On the cable end of a wheel's standing axle, this piece seats one fork leg and lets the harness out. Heights count from the wheel's middle. The axle is 19.99 mm up to a shoulder at 61 mm, then M16, and its nut and washer press down at 64 mm. The fork leg is 8 mm thick, its inner face at 56.2 mm, with a round-ended slot 28 mm wide; it brings up to 1,350 N. A 25 mm shaft seal rubs from 43 to 47 mm, beside a turning boss that ends at 47 mm. The bearing's inner ring ends at 29 mm and must stay free. An O-ring, 20 x 1.5 mm, seals on the axle at 38 mm. The harness's leads come up a 10 mm wide groove in the axle, filled flush from 30 to 46 mm, and bend outward above the filling. The harness's rubber grommet is 15 mm wide, starts at 49 mm, and has a 3 mm ear at each side, 12 mm from the axis along the harness. Rain reaches it; 200 are made yearly.

Seal, fork and harness each claim a length of this sleeve. It is turned from C45 and blackened.

The nose is 25 mm across for the seal, with a 2 mm long lead-in, and starts at 29.5 mm, half a millimetre clear of the bearing. The 20.05 mm bore steps down to 16.5 mm at 61 mm, so the nut's force goes into the axle's shoulder and not into the bearing. A groove of 22.4 mm diameter holds the O-ring.

From 48 mm up the body is 34 mm across, which leaves a 3 mm ledge on each side of the fork's slot. The seat is milled 27.9 mm wide, round end included, and 7.8 mm deep. The 8 mm leg therefore stands 0.2 mm proud and is clamped first. A seat of 28 mm would have no play in the 28 mm slot, and the leg might not go on. A 15 mm notch, open at the top, lets the grommet drop in, and two 3 mm holes hold its ears when the harness is pulled. Where the notch's floor meets the bore, a sharp edge would lie less than 0.1 mm under the leads as they bend out, and could cut their insulation, so that edge is rounded to 0.5 mm. Notch, holes and seat are milled in one set-up.

The model, in CadQuery:

```python
"""Collar."""

import math

import cadquery as cq

BEARING_BORE = 20
BEARING_W = 12
BEARING_Z = 17
SEAL_BORE = 25
THREAD_D = 16
JOURNAL_TOP = 61
COLLAR_D, COLLAR_FROM, COLLAR_TOP, NOTCH_W, NOTCH_Z = 34, 48, 64, 15, 49
NOTCH_EDGE = 0.5  # rounding between the notch's floor and the bore, where the leads bend out
FORK_SLOT, FORK_SEAT = 28, 7.8  # seat for the fork leg's round-ended slot, under the nut's washer
SEAT_W = FORK_SLOT - 0.1  # play, so that the leg goes on
SLEEVE_RING_Z, SLEEVE_GROOVE_D, SLEEVE_GROOVE_W = 38, 22.4, 2  # O-ring 20 x 1.5 in the bore
GROMMET_FROM = 12
GROMMET_EAR_D = 3


def section(points):
    """Half section of a turned piece: (radius, height) corners."""
    return cq.Workplane("XZ").polyline(points).close()


SLIP_BORE = BEARING_BORE + 0.05
THREAD_CLEAR = THREAD_D + 0.5


def seal_sleeve(start, end):
    """Outside of the collar, nose first; the shaft seal runs on the nose."""
    return [(SEAL_BORE / 2 - 0.8, start), (SEAL_BORE / 2, start + 2), (SEAL_BORE / 2, COLLAR_FROM), (COLLAR_D / 2, COLLAR_FROM), (COLLAR_D / 2, end)]


COLLAR_START = BEARING_Z + BEARING_W + 0.5
COLLAR_INSIDE = [(SLIP_BORE / 2 + 0.3, COLLAR_START), (SLIP_BORE / 2, COLLAR_START + 0.3), (SLIP_BORE / 2, JOURNAL_TOP), (THREAD_CLEAR / 2, JOURNAL_TOP), (THREAD_CLEAR / 2, COLLAR_TOP)]


def sleeve_body(start, end, inside):
    """The collar as turned, with the groove for its O-ring."""
    groove = (
        cq.Workplane("XY", origin=(0, 0, SLEEVE_RING_Z - SLEEVE_GROOVE_W / 2))
        .circle(SLEEVE_GROOVE_D / 2)
        .extrude(SLEEVE_GROOVE_W)
    )
    return section(seal_sleeve(start, end) + inside[::-1]).revolve(360, (0, 0, 0), (0, 1, 0)).cut(groove)


GROMMET_EARS = [(GROMMET_FROM, side * NOTCH_W / 2) for side in (1, -1)]

# seat of the fork's leg
seat_plane = cq.Workplane("XY", origin=(0, 0, COLLAR_TOP - FORK_SEAT))
leg_slot = seat_plane.center(COLLAR_D - SEAT_W / 2, 0).slot2D(2 * COLLAR_D, SEAT_W).extrude(FORK_SEAT)
seat = seat_plane.circle(COLLAR_D).extrude(FORK_SEAT).cut(leg_slot)

# its floor runs into the bore in a rounding
bend = NOTCH_EDGE * math.sqrt(0.5)
notch = (
    cq.Workplane("XZ")
    .moveTo(SLIP_BORE / 2, NOTCH_Z - NOTCH_EDGE)
    .threePointArc(
        (SLIP_BORE / 2 + NOTCH_EDGE - bend, NOTCH_Z - NOTCH_EDGE + bend),
        (SLIP_BORE / 2 + NOTCH_EDGE, NOTCH_Z),
    )
    .lineTo(COLLAR_D, NOTCH_Z)
    .lineTo(COLLAR_D, COLLAR_TOP + 1)
    .lineTo(0, COLLAR_TOP + 1)
    .lineTo(0, NOTCH_Z - NOTCH_EDGE)
    .close()
    .revolve(360, (0, 0, 0), (0, 1, 0))
    .intersect(cq.Workplane("XY").box(2 * COLLAR_D, NOTCH_W, 2 * COLLAR_TOP, centered=(False, True, False)))
)

ears = (
    cq.Workplane("XY", origin=(0, 0, NOTCH_Z))
    .pushPoints(GROMMET_EARS)
    .circle(GROMMET_EAR_D / 2)
    .extrude(COLLAR_TOP)
)

collar = sleeve_body(COLLAR_START, COLLAR_TOP, COLLAR_INSIDE).cut(seat).cut(notch).cut(ears)

result = collar
```
